- Covers the inner side of a humanoid's left shin, from knee to ankle. 200 a year.
- Datum: knee centre; x forward, y left (outward), z up. The ankle is at z = −440.
- Frame: M3 threads facing inward at y = −13, at (x, z) = (24, −112), (0, −345) and (−39, −200).
- Outer shell: meets this one at y = 0. Its lip, 1.1 mm thick, reaches to y = −2.35 along the front seam (z −376 to −24) and the rear seam (−206 to −66).
- Thigh: its round knee housing, 119 mm across, begins at y = −17.3 and turns 135°.
- Knee cap: 80 mm across, snaps into a 74 mm hole at y = −50.
- Inside, a crank and rod reach y = −46 near z = −252.
- Above them the upper calf drive, 76 mm across and centred at (x, z) = (−6, −170), reaches y = −38.
- Ankle fork: outer face at y = −29.5. Behind it the rods and a separate calf cover need the space.
- Must survive falls and hand pressure.

Falls call for a tough skin, and the shape is long and deep, so I mould it in PC-ABS with a 2.5 mm wall. The mould opens sideways along y. The three screw wells point the same way and need no slides.

At the knee the shell becomes a barrel round the axis. It stops at y = −18.5, which leaves 1.2 mm to the thigh's housing. Its flat end has the 74 mm hole for the cap.

A long open half shell is soft, so five ribs, 7.5 mm high, stiffen it. The upper three run from seam to seam. The lower two start only halfway, to stay clear of the crank and rods. Two wells have crossed gussets; the third, at z = −200, is braced by a rib.

Along the seams the inner half of the wall is cut back to y = −2.5, so the neighbour's lip enters with 0.15 mm to spare at its end. Below, the shell narrows to a strap about 38 mm wide over the fork and leaves the rods' space open.

CAD program (CadQuery, mm):

```python
"""Left shin inner shell."""

import math

import cadquery as cq

SHIN = 440
WALL = 2.5  # shells
SEAM = 0.5
DRAFT, PIN_DRAFT, SHUT_OFF = (math.tan(math.radians(angle)) for angle in (1, 0.6, 3))


def section(z, y0, y1, x0, x1, front, back):
    """The outline across z. The powers say how full each half is: 2 an ellipse, 4 nearly square. A moulded body is widest at its parting, and has draft from there."""
    slope, edges = 2 * DRAFT, []
    for high in (y1, y0):
        fine = []
        for k in range(121):
            across, up = polar(1, 1.5 * k)
            power = 2 / (front if across > 0 else back)
            rise = high * up**power * (0 < k < 120)
            fine.append(((x0 + x1) / 2 + ((x1 - x0) / 2 - slope * abs(rise)) * math.copysign(abs(across) ** power, across), -rise))
        run = [0]
        for a, b in zip(fine, fine[1:]):
            run.append(run[-1] + math.dist(a, b))
        points = [fine[0]]
        for k in range(1, 12):
            s = run[-1] * k / 12
            i = max(j for j in range(120) if run[j] <= s)
            t = (s - run[i]) / (run[i + 1] - run[i])
            points.append(tuple(a + (b - a) * t for a, b in zip(fine[i], fine[i + 1])))
        points.append(fine[-1])
        ways = [cq.Vector(-slope, -math.copysign(1, way * high), 0) * (run[-1] / 12) for way in (1, -1)]
        edges.append(cq.Edge.makeSpline([cq.Vector(x, y, z) for x, y in points], tangents=ways, parameters=list(range(13)), scale=False))
    return cq.Wire.assembleEdges(edges)


def even(rows):
    """Rows at even steps, on curves that pass through the given ones and never overshoot them."""
    steps = [math.hypot(b[0] - a[0], max(abs(v - u) for u, v in zip(a[1:5], b[1:5]))) for a, b in zip(rows, rows[1:])]
    rates = [[(v - u) / h for u, v in zip(a, b)] for a, b, h in zip(rows, rows[1:], steps)]
    slopes = [rates[0], *([2 * p * q / (p + q) if p * q > 0 else 0 for p, q in zip(a, b)] for a, b in zip(rates, rates[1:])), rates[-1]]
    out, count = [], min(max(round(sum(steps) / 16), 9), 24)
    for i in range(count):
        s, k = i * sum(steps) / (count - 1), 0
        while k < len(steps) - 1 and s > steps[k]:
            s, k = s - steps[k], k + 1
        t, h = s / steps[k], steps[k]
        out.append([(1 + 2 * t) * (1 - t) ** 2 * a + t * (1 - t) ** 2 * h * p + t * t * (3 - 2 * t) * b + t * t * (t - 1) * h * q for a, b, p, q in zip(rows[k], rows[k + 1], slopes[k], slopes[k + 1])])
    return out


def body(rows, wall=0.0):
    """A smooth solid through rows (z, left, right (both as -y), back, front, fullness). With wall: the room inside, which runs past the ends."""
    rows = even([(*r[:5], *(r[5] if isinstance(r[5], tuple) else (r[5], r[5]))) for r in rows])
    if wall:
        near = [(rows[max(k - 1, 0)], rows[min(k + 1, len(rows) - 1)]) for k in range(len(rows))]
        rows = [[r[0], *(r[i] + wall * min(math.hypot(1, (b[i] - a[i]) / (b[0] - a[0])), 4) * (1 if i % 2 else -1) for i in range(1, 5)), *r[5:]] for r, (a, b) in zip(rows, near)]
        rows[0][0] -= 0.5
        rows[-1][0] += 0.5
    return cq.Solid.makeLoft([section(*r) for r in rows])


def drum(r, start, end, wall, bevel, widest):
    """A joint's barrel along y. The bevel at its start is (along, inward), with rounded edges. With wall: the room inside. widest: from where it has draft."""
    r, start, end = r - wall, start + wall, end + 0.2 * wall
    a, b = (max(u - 0.6 * wall, 0) for u in bevel)
    first, last = (r - DRAFT * abs(v - widest) for v in (start + a, end))
    profile = outline("YZ", (start, 0), (start, r - b, a / 2), (start + a, first, a), (end, last), (end, 0))
    return profile.revolve(360, (0, 0, 0), (1, 0, 0)).val()


def outline(plane, *corners):
    """A closed wire through corners (u, v); a third number rounds that corner."""
    spots, turns = [cq.Vector(c[0], c[1]) for c in corners], []
    for k, (p, c) in enumerate(zip(spots, corners)):
        a, b = (spots[k - 1] - p).normalized(), (spots[(k + 1) % len(spots)] - p).normalized()
        half, r = math.acos(max(a.dot(b), -1)) / 2, sum(c[2:])
        turns.append([p + a * (r / math.tan(half)), p + (a + b).normalized() * (r / math.sin(half) - r), p + b * (r / math.tan(half))] if r else [p])
    wire = cq.Workplane(plane).moveTo(turns[0][0].x, turns[0][0].y)
    for here, there in zip(turns, turns[1:] + turns[:1]):
        if len(here) > 1:
            wire = wire.threePointArc((here[1].x, here[1].y), (here[2].x, here[2].y))
        wire = wire.lineTo(there[0].x, there[0].y)
    return wire.close()


def cone(plane, d, start, end, draft=DRAFT):
    """A rod that is d across at its plane and widens along the normal."""
    return cq.Solid.makeCone(d / 2 + draft * start, d / 2 + draft * end, end - start, cq.Vector(0, 0, start)).moved(plane.location)


def wedge(start, end, *corners, draft=DRAFT):
    """A prism along y that widens toward its end, as a mould's steel does. Its corners are (x, z)."""
    spots = [cq.Vector(c[0], c[1]) for c in corners]
    turn, by, wide = math.copysign(1, sum(a.cross(b).z for a, b in zip(spots, spots[1:] + spots[:1]))), draft * abs(end - start), []
    for before, p, after, corner in zip(spots[-1:] + spots, spots, spots[1:] + spots[:1], corners):
        a, b = (p - before).normalized(), (after - p).normalized()
        q = p + (a + b).cross(cq.Vector(0, 0, 1)) * (turn * by / (1 + a.dot(b)))
        wide.append((q.x, q.y, *(r + math.copysign(by, turn * a.cross(b).z) for r in corner[2:])))
    return cq.Solid.makeLoft([outline(cq.Plane.named("XZ", (0, at, 0)), *shape).val() for at, shape in ((start, corners), (end, wide))], True)


def polar(r, angle):
    return r * math.cos(math.radians(angle)), r * math.sin(math.radians(angle))


GAP = 2  # between shells that move past each other
KNEE_R, KNEE_IN, KNEE_SPLIT = 58, -50, -18
SHIN_ROWS = [(-464, -36, 36, -50, 40, 4), (-402, -37, 37, -56, 38, (3.2, 4)), (-360, -40, 40, -56, 42, (3.2, 4)), (-310, -46, 46, -57, 53, (3.3, 4.4)), (-255, -52, 52, -62, 64, (3.5, 5.8)), (-205, -55, 55, -68, 65, (3.2, 5.2)), (-150, -55, 55, -61.5, 64, (2.8, 5)),
             (-100, -42, 51, -38, 64, (2.8, 3.5)), (-60, -36, 49, -22, 68, (2.8, 3.5)), (-18, -30, 42, -10, 66, 3)]


def shin_skin(wall=0.0):
    start = -wall - 0.1
    roof = (
        cq.Workplane("YZ", origin=(0, 0, SHIN_ROWS[-1][0]))
        .polyline([(0, start), (400, start - 400 * DRAFT), (400, 400), (-400, 400), (-400, start - 400 * DRAFT)])
        .close()
        .extrude(400, both=True)
    )
    return body(SHIN_ROWS, wall).cut(roof.val()).fuse(drum(KNEE_R + 0.5, KNEE_IN, 1, wall, (11, 14), 2))


ANKLE_AT = cq.Plane.named("XZ", (0, 0, -SHIN))
SHIN_WEB = 13
SHIN_POSTS = [cq.Plane.named("XZ", (x, -SHIN_WEB, z)) for x, z in ((24, -112), (0, -345), (-39, -200))]
CALF_WELL = SHIN_POSTS[-1]  # close beside the upper calf drive: a rib braces it, in place of gussets
SHIN_BOSSES = [(35, -78), (35, -140), (0, -311), (3, -360)]
POST_FLOOR = 2
REACH = 100
KNEE_CAP = 80
CAP_RIM = 6
BOSS = 8.4
GUSSET, GUSSET_SLOPE = 1, 0.6
RIB, RIB_HIGH = 1.2, 7.5
SHIN_RIBS = sorted({CALF_WELL.origin.z, *(z for x, z in SHIN_BOSSES)}, reverse=True)
LIP, LIP_PLAY = 2.6, 0.15
SHIN_LAPS = [(1, -376, -24), (-1, -206, -66)]
CALF_CREASE = [(50, -116), (26, -86), (-2, -86), (-34, -146), (-44, -196)]
STRAP_CREASE, STRAP_PIVOT = [(-8, -369), (-2, -425)], 14
CALF_PANEL = [(-80, -208), (-50, -215), (-6, -292), (-26, -390)]
FORK_STRAP = [(-19.5, -460, 19), (19.5, -460, 19), (23, -406, 30), (50, -360), (60, -360)]


def gussets(post):
    """Two crossed webs that brace a boss or a well against the wall."""
    (long, thick), (far_long, far_thick) = [(BOSS - 1 + 2 * GUSSET_SLOPE * (high - 2), GUSSET + 2 * PIN_DRAFT * (high - 2)) for high in (2, 48)]
    foot = cq.Workplane(post).workplane(offset=2)
    along = foot.rect(long, thick).workplane(offset=46).rect(far_long, far_thick).loft(ruled=True)
    foot = cq.Workplane(post).workplane(offset=2)
    across = foot.rect(thick, long).workplane(offset=46).rect(far_thick, far_long).loft(ruled=True)
    return [along.val(), across.val()]


def hoops(rows, levels, whole):
    """Ribs across a leg's shell. So many at the top run from seam to seam; the others run out halfway, clear of frame, cranks and rods."""
    room, deep, ribs = body(rows, WALL + RIB_HIGH), 45, []
    for z in levels:
        edges = cq.Face.makePlane(198, 198, cq.Vector(0, 0, z)).intersect(room).Edges()
        arch = min(edges, key=lambda edge: edge.positionAt(0.5).y)
        crest = sorted((arch.positionAt(k / 10) for k in range(11)), key=lambda p: p.x)
        if z in levels[whole:]:
            crest = [crest[5] + cq.Vector(-20, -RIB_HIGH - 2, 0), *crest[5:]]
        else:
            crest = [crest[0] + cq.Vector(-RIB_HIGH - 2, 1, 0), *crest]
        crest.append(crest[-1] + cq.Vector(RIB_HIGH + 2, 1, 0))
        profile = [cq.Vector(0, -y, k * (RIB / 2 + PIN_DRAFT * y)) for k in (1, -1) for y in (0, deep)[::k]]
        ribs.append(cq.Solid.makeLoft([cq.Wire.makePolygon([p + q for q in profile], close=True) for p in crest], True))
    return ribs


def well_pin(post, wide=6.5, hole=3.4):
    """The room for a screw and its head, from outside."""
    shank = cq.Workplane(post).workplane(offset=-0.5).circle(hole / 2).extrude(POST_FLOOR + 0.5)
    return cone(post, wide, POST_FLOOR, REACH, PIN_DRAFT).fuse(shank.val())


def well_post(post, wide=6.5):
    stand = cone(post, wide + 3.6, 0, REACH, PIN_DRAFT)
    return stand if post is CALF_WELL else stand.fuse(*gussets(post))


def rebate(half_room, room, end, low, high):
    """Along the seams, the inner half of the outer shell's wall runs on as a lip, into a rebate of the inner shell, whose ribs back it from inside."""
    strip = cq.Face.makeFromWires(
        cq.Workplane("XZ", origin=(0, -SEAM / 2, 0))
        .center(end * 47.5, (low + high) / 2)
        .rect(85, high - low + 2 * SEAM)
        .val()
    )
    land = strip.intersect(half_room).cut(room.moved(cq.Location((-end * LIP_PLAY, 0, 0)))).Faces()[0]
    return cq.Solid.extrudeLinear(land.moved(cq.Location((0, SEAM - LIP_PLAY, 0))), cq.Vector(0, -LIP, 0))


def crease(width, points, floor):
    """A shallow groove along a line of points in the side view."""
    line = [cq.Vector(*p) for p in points]
    ways = [(b - a).normalized() for a, b in zip(line, line[1:])]
    across = [(a + b).cross(cq.Vector(0, 0, 1)) * (width / 2 / (1 + a.dot(b))) for a, b in zip(ways[:1] + ways, ways + ways[-1:])]
    return wedge(1, -90, *[(p + n * k).toTuple()[:2] for k in (1, -1) for p, n in list(zip(line, across))[::k]]).cut(floor)


def make_left_shin_inner_shell():
    """It ends in a strap over the fork's cheek."""
    ankle = wedge(1, -70, *CALF_PANEL, *FORK_STRAP, (60, -480), (-80, -480), draft=SHUT_OFF)
    floor = body(SHIN_ROWS, 1.2)
    creases = [*(crease(4, line, floor) for line in (CALF_CREASE, STRAP_CREASE)), cone(ANKLE_AT, STRAP_PIVOT - 1, 20, 50).cut(floor)]
    knee = cone(cq.Plane((0, KNEE_SPLIT - 0.5, 0), (1, 0, 0), (0, 1, 0)), 2 * (KNEE_R + GAP) + 1, 0, 90, SHUT_OFF)
    cap_pin = cq.Workplane("XZ", origin=(0, KNEE_IN + WALL + 0.3, 0)).circle((KNEE_CAP - CAP_RIM) / 2).extrude(WALL + 1.3)

    inner_half = cq.Workplane("XZ", origin=(0, -SEAM / 2, 0)).rect(1400, 1400).extrude(700)
    shell = cq.Workplane(obj=shin_skin()).intersect(inner_half).cut(knee)
    for tool in (ankle, *creases, cap_pin.val(), *(well_pin(p) for p in SHIN_POSTS)):
        shell = shell.cut(tool)

    room, half_room = shin_skin(WALL), shin_skin(WALL / 2)
    shell = shell.cut(room.cut(*(well_post(p) for p in SHIN_POSTS), *hoops(SHIN_ROWS, SHIN_RIBS, 3)))
    for lap in SHIN_LAPS:
        shell = shell.cut(rebate(half_room, room, *lap))
    return shell


result = make_left_shin_inner_shell()
```
